Background: the welded frame of a laboratory coating cabinet has five identical members running from side to side. Two carry the roof and three support the floor of a heated chamber.

Requirements:
- Fits between flat faces of steel frame members, 717 mm apart, and joins them for good.
- Gives the chamber floor a flat top surface to rest on.
- Two of the members stand 300 mm apart between centres, and a heater box 210 mm deep hangs midway between them.
- Worst load is 600 N at mid-length: half the weight of chamber, stage and heater, plus a user leaning on the floor.
- Sags less than 1 mm under that load.
- Dry indoor air.
- 150 a year.

Between faces 717 mm apart, a plain square-cut tube is enough: 40 x 40 x 2 mm S235, sawn to 717 mm, welded at both ends and powder coated with the frame.

At mid-length, 600 N gives 600 x 717/4 = 108 N m. The section modulus is about 3,500 mm³, so the stress is 31 MPa. With a second moment of about 70,000 mm⁴ the sag is 0.3 mm, taking the ends as free to turn.

The flat top carries the floor sheet directly. At 300 mm centres, two such tubes leave 260 mm between them, or 25 mm on each side of the heater box. The member needs no holes, so all five are interchangeable and can go in either way round.

CAD program (build123d, mm):

```python
"""Cross rail, drawn upright: z = 0 is one sawn end, and z runs along the tube. Any of its four sides can be the top."""

from build123d import *

WIDTH = 800
SKIN = 1.5  # thickness of the cabinet's side panels, outside the frame
SIDE = WIDTH / 2
TUBE, TUBE_WALL, TUBE_R = 40, 2, 3
POST_X = SIDE - SKIN - TUBE / 2
CROSS_RAIL_L = 2 * POST_X - TUBE
CUT = Mode.SUBTRACT


def square_tube(length):
    with BuildSketch() as section:
        RectangleRounded(TUBE, TUBE, TUBE_R)
        RectangleRounded(TUBE - 2 * TUBE_WALL, TUBE - 2 * TUBE_WALL, TUBE_R - TUBE_WALL, mode=CUT)
    extrude(section.sketch, amount=length)


with BuildPart() as rail:
    square_tube(CROSS_RAIL_L)

result = rail.part
```
